The outer face of a planer's belt drive must be closed against hands, yet come off for changing belts, which shed about 100 W as heat at full power. With the motor's axis as datum, measured rearward and upward, the cutterhead's axis is at (-20, 661) mm; two M8 studs, with shoulders for the face to rest on, stand at (-10, 140) and (-10, 730); and a sheet rim that goes with the face has an outer radius of 75 mm about (0, -10) and (0, 670), joined by straight sides. The nearest turning part, a bolt head, is 8.6 mm behind the face, and 600 are made a year.

The face only has to keep hands out and hold its shape between two studs, so 1.5 mm steel sheet is enough once the rim is welded round it and stiffens the edge. It is laser cut and painted. Its outline is the rim's own, with 75 mm radii and straight sides, so the weld runs along one clean corner.

Two 9 mm holes pass the M8 studs. The sheet rests on their shoulders, so tightening the nuts doesn't bow it in towards the pulleys.

Most of the heat leaves through the painted steel, and some through six level slots, three near each pulley and 16 mm apart. Three low and three high let warm air rise through the cover, but with the air inside 40 K above the room, 830 mm² at each end passes only about 20 W. The face and its 72 mm deep rim, 0.25 m² together, shed the other 80 W at some 30 K above the room, taking 10 W/m²K. In a room at 25 °C that makes about 65 °C inside at steady full power, and common V-belts bear about 70 °C. Each slot is 70 mm long but only 4 mm wide, because a turning bolt head is 8.6 mm behind the sheet and a fingertip must not get to it. Round holes of 4 mm would be as safe, but many more would be needed for the same opening.

The model, in CadQuery:

```python
"""Belt cover. x runs rearward, y upward and z inward from the outer face; the motor's axis is at (40, 280)."""

import cadquery as cq

MOTOR = (-352, 40, 280)  # the shaft's shoulder; frame IEC 112M
GUARD_R = 75
GUARD_Z = (270, 950)
BELT_COVER_T = 1.5
STUDS = ((30, 1010), (30, 420))

result = (
    cq.Workplane("XY")
    .pushPoints([(MOTOR[1], sum(GUARD_Z) / 2)])
    .slot2D(GUARD_Z[1] - GUARD_Z[0] + 2 * GUARD_R, 2 * GUARD_R, 90)
    .extrude(BELT_COVER_T)
    .pushPoints(STUDS)
    .circle(9 / 2)
    .cutThruAll()
    .pushPoints([(MOTOR[1], z + 16 * k) for z in GUARD_Z for k in (-1, 0, 1)])
    .slot2D(70, 4)  # vents
    .cutThruAll()
)
```
